- Bottom frame of a balance's glass draught shield, 3,000 a year. All glass is 3 mm thick.
- Datum: the housing's flat deck, at the middle of the shield's front; x right, y rear, z up, mm.
- Fixed panes: lower edges z 6; centred on y 3.5 (175.5 wide) and y 174.5 (168.5 wide).
- Side doors: centred on x ±86.5, y 5 to 175, lower edges z 6. They slide 121 to the rear and then press on the track's end with 4.6 N.
- Posts: 10 square, at (±77.5, 166), feet z 6; a shoved door pushes each foot sideways with 7.3 N.
- Chamber floor: 168.7 wide, underside z 9, loaded with up to 12 N.
- Deck: screw pilots at (±76, 13). M3 screws come up through it at (±77.5, 166) into the posts. Tubes rise at (±33.5, 12.5), 8.2 in diameter, and within x ±35, y 45 to 133.
- Liquid that seeps under the floor must run out behind. Wiped with 70% ethanol.

Four panes, two posts and the chamber floor all have to be located from one piece, which is why I mould it in ABS.

- **Grooves:** about 3.6 mm wide at the bottom, so 3 mm glass has 0.6 mm of play. The door grooves are open at the rear, where the doors run out.
- **Posts:** each stands in a square socket 5.5 mm deep, 10.3 mm wide at its bottom, which takes the sideways push. Pads and ribs below carry the load to the deck.
- **Floor:** narrow ledges at z 9, along the inside of the door grooves, hold its edges.
- **Middle:** an opening of 140 x 132 mm lets the deck's tubes through, with two small cut-outs for the pair in front.
- **Underside:** hollow below a 2 mm sill, so the walls stay thin and even.
- **Drains:** two channels, 6 mm wide and 1.2 mm high, lead seepage out under the rear edge.

The model, in FreeCAD:

```python
"""Guide frame. Heights here are 83 more than in the brief: the deck lies at DECK_Z."""

import FreeCAD as App
import Part
from FreeCAD import Vector
from math import radians, tan

DECK_Z = 83
PAN_Y = 89
SHIELD_X = 90
SHIELD_L = 178
GROOVE = 3.7
LIP = 2
DOOR_X, FRONT_Y, REAR_Y = 86.5, 3.5, 174.5  # middles of the grooves
IN_X, OUT_X = DOOR_X - GROOVE / 2, DOOR_X + GROOVE / 2
SILL_Z = 89
FLOOR_Z = 92
LIP_ENDS, BLOCK_X, BLOCK_Y, BAR_Y = (27, 138), 68.5, 157, 165
STRIP_SLOTS = [(2, 24), (28, 49), (53, 62)]  # along the rear of the floor, each side of the middle
POST_X = 77.5
POST_Y = 166
POSTS = [(-POST_X, POST_Y), (POST_X, POST_Y)]
FRAME_SCREWS = [(-76, 13), (76, 13)]
DRAINS = (-12, 12)
ANCHOR_Y = 74
CORNER_SCREWS = [(s * 33.5, ANCHOR_Y + 2.5) for s in (-1, 1)]


def rounded(a, b, r, z):
    """A rounded rectangle about the Z axis, a and b to its sides."""
    up = Vector(0, 0, 1)
    arcs = [
        Part.makeCircle(r, Vector(a - r, b - r, z), up, 0, 90),
        Part.makeCircle(r, Vector(r - a, b - r, z), up, 90, 180),
        Part.makeCircle(r, Vector(r - a, r - b, z), up, 180, 270),
        Part.makeCircle(r, Vector(a - r, r - b, z), up, 270, 360),
    ]
    edges = []
    for arc, following in zip(arcs, arcs[1:] + arcs[:1]):
        start = arc.valueAt(arc.LastParameter)
        end = following.valueAt(following.FirstParameter)
        edges += [arc, Part.makeLine(start, end)]
    return Part.Wire(edges)


def pad(x0, x1, y0, y1, z0, z1, draft=0.0, r=0.0):
    """A block or pocket that narrows by its draft from z0 to z1."""
    a, b, h = abs(x1 - x0) / 2, abs(y1 - y0) / 2, abs(z1 - z0)
    inset = h * tan(radians(draft))
    if not r:
        # a wedge narrows along Y, so it is turned to stand along Z
        block = Part.makeWedge(-a, 0, -b, inset - b, inset - a, a, h, b, b - inset, a - inset)
        block.rotate(Vector(0, 0, 0), Vector(1, 0, 0), 90 if z1 > z0 else -90)
    elif draft:
        tip = rounded(a - inset, b - inset, r - inset, z1 - z0)
        block = Part.makeLoft([rounded(a, b, r, 0), tip], True, True)
    else:
        block = Part.Face(rounded(a, b, r, 0)).extrude(Vector(0, 0, z1 - z0))
    return block.translated(Vector((x0 + x1) / 2, (y0 + y1) / 2, z0))


def pins(places, d, z0, z1, draft=0.0):
    """Round bosses or holes that narrow by their draft from z0 to z1."""
    h = abs(z1 - z0)
    tip = d / 2 - h * tan(radians(draft))
    along = Vector(0, 0, 1 if z1 > z0 else -1)
    if draft:
        return [Part.makeCone(d / 2, tip, h, Vector(x, y, z0), along) for x, y in places]
    return [Part.makeCylinder(d / 2, h, Vector(x, y, z0), along) for x, y in places]


def cell_places(places):
    return [(-x, PAN_Y - y) for x, y in places]


CHIMNEYS = cell_places(CORNER_SCREWS)

front, rear = FRONT_Y + GROOVE / 2, REAR_Y - GROOVE / 2
frame = pad(-SHIELD_X, SHIELD_X, 0, SHIELD_L, DECK_Z, SILL_Z + 6, 1, r=1.5)
frame = frame.cut(pad(-OUT_X, OUT_X, FRONT_Y - GROOVE / 2, REAR_Y + GROOVE / 2, SILL_Z + 6, SILL_Z, 1))
frame = frame.cut(pad(-OUT_X + 0.3, OUT_X - 0.3, LIP, SHIELD_L - LIP, DECK_Z, SILL_Z - LIP, 1))
frame = frame.fuse(pad(-IN_X, IN_X, front, LIP_ENDS[0], SILL_Z, FLOOR_Z + 2, 1))
frame = frame.cut(pad(-IN_X + LIP, IN_X - LIP, front + LIP, LIP_ENDS[0] + 1, FLOOR_Z + 2, SILL_Z, 1))
frame = frame.fuse(pad(-BLOCK_X - 1, BLOCK_X + 1, BAR_Y + 0.5, rear, SILL_Z, FLOOR_Z + 2, 1))
for s in (-1, 1):
    # the door runs out at the rear
    frame = frame.cut(pad(s * IN_X, s * OUT_X, REAR_Y, SHIELD_L + 1, SILL_Z + 6, SILL_Z, 1))
    frame = frame.cut(pad(s * DOOR_X, s * (SHIELD_X + 1), *LIP_ENDS, SILL_Z + 6, SILL_Z + 2, 3))
    frame = frame.fuse(pad(s * (IN_X - LIP), s * IN_X, LIP_ENDS[0] - 1, BLOCK_Y + 1, SILL_Z, FLOOR_Z, 1))
    frame = frame.fuse(pad(s * BLOCK_X, s * IN_X, BLOCK_Y, rear, SILL_Z, FLOOR_Z + 2.5, 1))
    frame = frame.cut(
        pad(s * (POST_X - 5.25), s * (POST_X + 5.25), POST_Y - 5.25, POST_Y + 5.25, FLOOR_Z + 2.5, SILL_Z, 1)
    )
    for x0, x1 in STRIP_SLOTS:
        frame = frame.cut(pad(s * x0, s * x1, BAR_Y + 2.7, rear - 2.2, FLOOR_Z + 2, SILL_Z, 1, r=1))
    frame = frame.cut(pad(s * 64, s * 70.3, BAR_Y + 2.5, rear - 2, SILL_Z - LIP, FLOOR_Z, 1, r=1))  # coring
frame = frame.cut(pad(-70, 70, 20, BLOCK_Y - 5, SILL_Z - LIP, SILL_Z, r=6))
for x, y in CHIMNEYS:
    frame = frame.cut(pad(x - 4.7, x + 4.7, y - 4.7, y + 15, SILL_Z - LIP, SILL_Z, r=4))
for x, y in POSTS:  # seats and ribs carry the posts' load to the deck
    frame = frame.fuse(pad(x - 5.2, x + 5.2, y - 5.2, y + 5.2, SILL_Z - LIP, DECK_Z, 1, r=2))
    frame = frame.fuse(pad(x - LIP / 2, x + LIP / 2, 1, SHIELD_L - 1, SILL_Z - LIP, DECK_Z, 1))
for y in (POST_Y, rear):
    frame = frame.fuse(pad(-OUT_X - 0.5, OUT_X + 0.5, y - 0.7, y + 0.7, SILL_Z - LIP, DECK_Z, 1))
for x in DRAINS:  # what seeps under the floor runs out at the rear
    frame = frame.cut(pad(x - 3, x + 3, POST_Y - 2, SHIELD_L + 1, DECK_Z, DECK_Z + 1.2, 5))
frame = frame.fuse(pins(FRAME_SCREWS, 7.5, SILL_Z - LIP, DECK_Z, 1))
frame = frame.cut(pins(POSTS + FRAME_SCREWS, 3.4, DECK_Z, SILL_Z))

result = frame.removeSplitter()
Part.show(result)
```
